A rescue litter hangs under a drone on four of these, and it must lift out by hand. The datum is the centre of the litter's side rail, a 30 mm tube that runs through the part. x points outward, z up.

- **Above:** an M8 bolt at (60, 287) holds it to a steel plate on the undercarriage.
- **Rail:** it enters from the inner side and above.
- **Lock:** two lugs on the rail stand 7 mm apart, one on each side of this part. An 8 mm pin through them passes 36.5 mm below the rail's centre. With the pin in, the rail must not lift out.
- **Stay:** on two of the four, a sideways stay bolts on with M8 at (49, 8).

Litter and casualty weigh 111 kg and see 5.6 g in a hard landing. They hang off centre, so one part takes up to 1,700 N. Mud and rain are usual. We build 48 a year.

An open hook lets the rail lift out with no moving part of its own, and a flat plate is all it needs. I laser cut it from 6 mm 6061-T6, which leaves 1 mm in all between the lugs. It needs no folding.

The seat has a 15.5 mm radius, 0.5 mm more than the rail. The inner tip stands 9 mm above the rail's centre, so the rail must rise before it can move inward. The underside stops 32 mm below the centre, 0.5 mm above the lock pin. The rail can therefore barely lift until the pin is pulled.

The hook is weakest beside the seat, where it is about 18 mm deep. There 1,700 N acts 23 mm off centre: about 135 MPa with the direct pull, before the curve's extra, against a yield of some 240 MPa.

The arm narrows to 22 mm toward the upper eye. Both eyes have 8.2 mm holes, close on their M8. All four carry the stay's eye, so one part serves every corner. Edges are broken and powder coated. Both holes are masked first, as 0.1 mm of powder all round would take up their whole 0.2 mm of play.

The model, in FreeCAD:

```python
"""Hanger. Ends in a hook that opens inward and takes the litter's side rail, whose centre is the origin. Drawn lying flat: x points outward, y is the brief's z, and the thickness runs from z = 0 to 6."""

import FreeCAD as App
import Part
from FreeCAD import Vector

RIM_TUBE = (30, 3)
THICK = 6
CLOSE = {8: 8.2, 10: 10.2}  # holes for bolts in shear
HANGER_X, HANGER_Z, HANGER_W = 320, 612, 22
HOOK_R, HOOK_OFF, HOOK_TIP, HOOK_PLAY = 30, Vector(3, -2, 0), 9, 0.5  # the hook's outside and its centre, from the rail's
SIDE_STAY_EYE = Vector(49, 8, 0)
RIM_Z = 325
LITTER_HALF = 260
X = Vector(1, 0, 0)

seat, top, back = RIM_TUBE[0] / 2 + HOOK_PLAY, Vector(HANGER_X - LITTER_HALF, HANGER_Z - RIM_Z, 0), HOOK_OFF.x + HOOK_R

hook = Part.makeCylinder(HOOK_R, THICK, HOOK_OFF)
outline = Part.makePolygon([
    Vector(seat, HOOK_OFF.y, 0),
    Vector(back, -12, 0),
    SIDE_STAY_EYE + Vector(4, -9, 0),
    SIDE_STAY_EYE + Vector(4, 9, 0),
    Vector(back + 14, 60, 0),
    top + X * (HANGER_W / 2),
    top - X * (HANGER_W / 2),
    Vector(seat, 30, 0),
    Vector(seat, HOOK_OFF.y, 0),
])
arm = Part.Face(outline).extrude(Vector(0, 0, THICK))
eyes = [Part.makeCylinder(HANGER_W / 2 + 1, THICK, p) for p in (top, SIDE_STAY_EYE)]
holes = [Part.makeCylinder(CLOSE[8] / 2, THICK, p) for p in (top, SIDE_STAY_EYE)]

# the rail's seat and the hook's mouth
seat_arc = Part.Arc(Vector(-seat, HOOK_PLAY, 0), Vector(0, HOOK_PLAY - seat, 0), Vector(seat, HOOK_PLAY, 0)).toShape()
mouth_lines = Part.makePolygon([
    Vector(seat, HOOK_PLAY, 0),
    Vector(seat, back, 0),
    Vector(-back, back, 0),
    Vector(-back, HOOK_TIP, 0),
    Vector(-seat - 3, HOOK_TIP, 0),
    Vector(-seat, HOOK_TIP - 4, 0),
    Vector(-seat, HOOK_PLAY, 0),
])
mouth = Part.Face(Part.Wire([seat_arc] + mouth_lines.Edges)).extrude(Vector(0, 0, THICK))

hanger = hook.multiFuse([arm] + eyes).removeSplitter()
hanger = hanger.cut(holes + [mouth]).removeSplitter()

result = hanger
Part.show(result)
```
